All leads of a moulding robot end at one heavy-duty connector, and this part holds it upright above a welded base frame. The frame offers the flat top of a 150 mm square steel tube. Measured from that top, the connector's centre is 68 mm up; its housing is 56 mm wide and 110 mm high, with four M4 screws at ±16 mm across and ±49 mm in height. The leads leave squarely from its face.

Someone may tug the cabinet's lead with 300 N. The hall is warm, with oil mist, and 40 robots are built a year.

The connector needs a flat, stiff face with a clear back for its screws. A short piece of square steel tube gives both and welds straight onto the frame, so I saw it from 80 x 80 x 4 mm S235.

The width comes from the housing. With 8 mm corners the tube has 64 mm of flat face for the 56 mm housing; a 70 mm tube would have only 54 mm. The length of 130 mm leaves 13 mm below the housing for the weld and 7 mm above it.

A tug of 300 N at 68 mm gives 20 N m at the root, less than 1 MPa in this section. The size is set by the connector, not by strength. The four M4 threads are cut straight into the 4 mm wall, which gives more than five turns each, so no nuts are needed inside.

The model, in CadQuery:

```python
"""Frame post."""

import cadquery as cq

SIDES = (-1, 1)
TUBE_WALL = 4
TUBE_R = 8
POST = 80
POST_H = 130
CONNECTOR_Z = 68
CONNECTOR_SCREWS = [(j * 16, k * 49) for j in SIDES for k in SIDES]


def rounded_bar(width, height, radius, length):
    return cq.Workplane("XY").rect(width, height).extrude(length).edges("|Z").fillet(radius)


def make_frame_post():
    inside = POST - 2 * TUBE_WALL
    post = rounded_bar(POST, POST, TUBE_R, POST_H).cut(
        rounded_bar(inside, inside, TUBE_R - TUBE_WALL, POST_H)
    )
    screws = (
        cq.Workplane("YZ", origin=(POST / 2, 0, CONNECTOR_Z))
        .pushPoints(CONNECTOR_SCREWS)
        .circle(4 / 2)
        .extrude(-TUBE_WALL)
    )
    return post.cut(screws)


result = make_frame_post()
```
